Design the runner on which one side of a 0.89 kg model aircraft slides when it lands on grass with some forward speed. It passes through two rubber grommets of 4.5 mm bore, 96 mm apart, whose common axis is 5 mm above the ground, and grips by squeezing the rubber. It goes in lengthwise from the front, after the legs are mounted. At rest each grommet carries 2.2 N. The yearly need is two.

The runner must be light, smooth and a little thicker than the grommets' bore. Aluminium tube 5 mm across with a 0.5 mm wall squeezes the rubber by 0.25 mm all round, and about 195 mm of it weighs under 4 g.

The straight part is 160 mm long, enough for both grommets with length to spare at each end. The front is bent up by 30 degrees on a 40 mm radius, eight times the diameter, which a thin tube takes without a sharp kink. A 14 mm straight tip follows. The centre line rises about 12 mm in all, so the front rides over grass and does not dig in.

Only the front is bent. The plain rear end can then be pushed through both grommets.

The part in FreeCAD (millimetres):

```python
"""Skid. The origin is where the bend begins."""

import FreeCAD as App
import Part
from FreeCAD import Vector
import math

SKID_D = 5
SKID_WALL = 0.5
SKID_R = 40
SKID_ANGLE = 30
SKID_TIP = 14
SKID_STRAIGHT = 160

outer = Part.Wire(Part.makeCircle(SKID_D / 2, Vector(0, 0, 0), Vector(1, 0, 0)))
inner = Part.Wire(Part.makeCircle(SKID_D / 2 - SKID_WALL, Vector(0, 0, 0), Vector(1, 0, 0)))
ring = Part.makeFace([outer, inner], "Part::FaceMakerBullseye")

straight = ring.extrude(Vector(SKID_STRAIGHT, 0, 0))

bend_centre = Vector(0, 0, SKID_R)
bend = ring.revolve(bend_centre, Vector(0, 1, 0), SKID_ANGLE)

angle = math.radians(SKID_ANGLE)
tip_direction = Vector(-math.cos(angle), 0, math.sin(angle))
tip = ring.rotated(bend_centre, Vector(0, 1, 0), SKID_ANGLE).extrude(tip_direction * SKID_TIP)

skid = straight.multiFuse([bend, tip]).removeSplitter()

result = skid
Part.show(result)
```
